- Closes one bay in the wall around a UV tower's head and helps to hold up its lid.
- Datum: tower axis, x outward through the middle of the bay.
- Plate below and lid 107 mm above it: each is fixed by M4 screws at x = 267.3, y = ±41.9.
- The plate's edge here is an arc of 54 mm radius centred at x = 245.
- The next bay is 21.5° round; the two must not touch.
- Twelve other bays per tower hold a round sensor with an M16 nut on the inside, and one section should serve all sixteen.
- Wiped with disinfectant, bumped by hands, earthed through its lower screws.
- 400 a year of this piece, 1,600 of the section.

The bay is the same from bottom to top, and 1,600 pieces of 107 mm come to about 170 m of section a year. That is worth an extrusion die. The piece is then only sawn, powder-coated and, last of all, tapped: powder in the threads would insulate it from the lower screws that earth it.

The outside follows the plate's 54 mm arc. The wall is 2.5 mm, and both edges are trimmed along the lines between bays, which leaves 1.5 mm to the neighbour.

The screws need metal where the wall has none, so the section has a round port of 8.6 mm near each edge with a 3.3 mm core, tapped M4 for 12 mm at both ends. Each port is open by a 1.7 mm slot, so the profile has no closed hollow.

Inside, the middle of the wall is flat, 50 mm from the arc's centre. This piece doesn't need that, but an M16 nut in the sensor bays does.

The model, in build123d:

```python
"""Blank housing."""

import math
from build123d import *

HIGH = (Align.CENTER, Align.CENTER, Align.MAX)
CORE = {3: 2.5, 4: 3.3, 5: 4.2, 6: 5, 8: 6.8}  # tap drills
TUBE_STEP = 21.5
TOP_D = 620
HOUSING_H = 107
LOBE_AT = 245
LOBE_R = 54
LOBE_WALL = 2.5
LOBE_GAP = 1.5
LOBE_LAND = 50  # flat inside the wall for the sensor's nut
PORT_R = 47.5  # screw ports about the lobe's centre
PORT_ANGLE = 62
PORT_D = 8.6
PORT_MOUTH = 1.7
PORT_TAP = 12
PORTS = [(LOBE_AT + PORT_R * math.cos(math.radians(PORT_ANGLE)), s * PORT_R * math.sin(math.radians(PORT_ANGLE))) for s in (-1, 1)]
SENSOR_Z = 74  # over the plate below
SENSOR_HOLE = 16.5
SENSOR_SPOT = 33
SENSOR_X = LOBE_AT + LOBE_R - 1.2  # the spot face


def turned(angle, x, y=0):
    """The point (x, y) turned about the tower's axis."""
    c, s = math.cos(math.radians(angle)), math.sin(math.radians(angle))
    return x * c - y * s, x * s + y * c


def housing_section():
    """The extruded lobe, with a screw port at each edge."""
    with BuildSketch() as section:
        with Locations((LOBE_AT, 0)):
            Circle(LOBE_R)
            Circle(LOBE_R - LOBE_WALL, mode=Mode.SUBTRACT)
        with Locations((LOBE_AT + LOBE_LAND, 0)):
            Rectangle(LOBE_R - LOBE_LAND - LOBE_WALL + 0.5, 2 * math.sqrt((LOBE_R - LOBE_WALL) ** 2 - LOBE_LAND ** 2), align=(Align.MIN, Align.CENTER))
        apex = LOBE_GAP / 2 / math.sin(math.radians(TUBE_STEP / 2))
        with Locations((apex, 0)):
            Polygon((0, 0), turned(-TUBE_STEP / 2, TOP_D), turned(TUBE_STEP / 2, TOP_D), align=None, mode=Mode.INTERSECT)
        Rectangle(2 * LOBE_AT, TOP_D, mode=Mode.SUBTRACT)
        for s, at in zip((-1, 1), PORTS):
            with Locations(Location(at, s * PORT_ANGLE)):
                Circle(PORT_D / 2)
                Rectangle(LOBE_R - LOBE_WALL / 2 - PORT_R, PORT_D, align=(Align.MIN, Align.CENTER))
                Circle(CORE[4] / 2, mode=Mode.SUBTRACT)
                Rectangle(PORT_D, PORT_MOUTH, align=(Align.MAX, Align.CENTER), mode=Mode.SUBTRACT)
    return section.sketch


window = False

with BuildPart() as lobe:
    extrude(housing_section(), amount=HOUSING_H)
    with Locations(*[Location((x, y, z), (tip, 0, 0)) for x, y in PORTS for z, tip in ((0, 180), (HOUSING_H, 0))]):
        Cylinder(4 / 2, PORT_TAP, align=HIGH, mode=Mode.SUBTRACT)
    if window:
        with Locations(Location((LOBE_AT + LOBE_R, 0, SENSOR_Z), (0, 90, 0))):
            CounterBoreHole(SENSOR_HOLE / 2, SENSOR_SPOT / 2, LOBE_AT + LOBE_R - SENSOR_X, LOBE_R / 4)

result = lobe.part
```
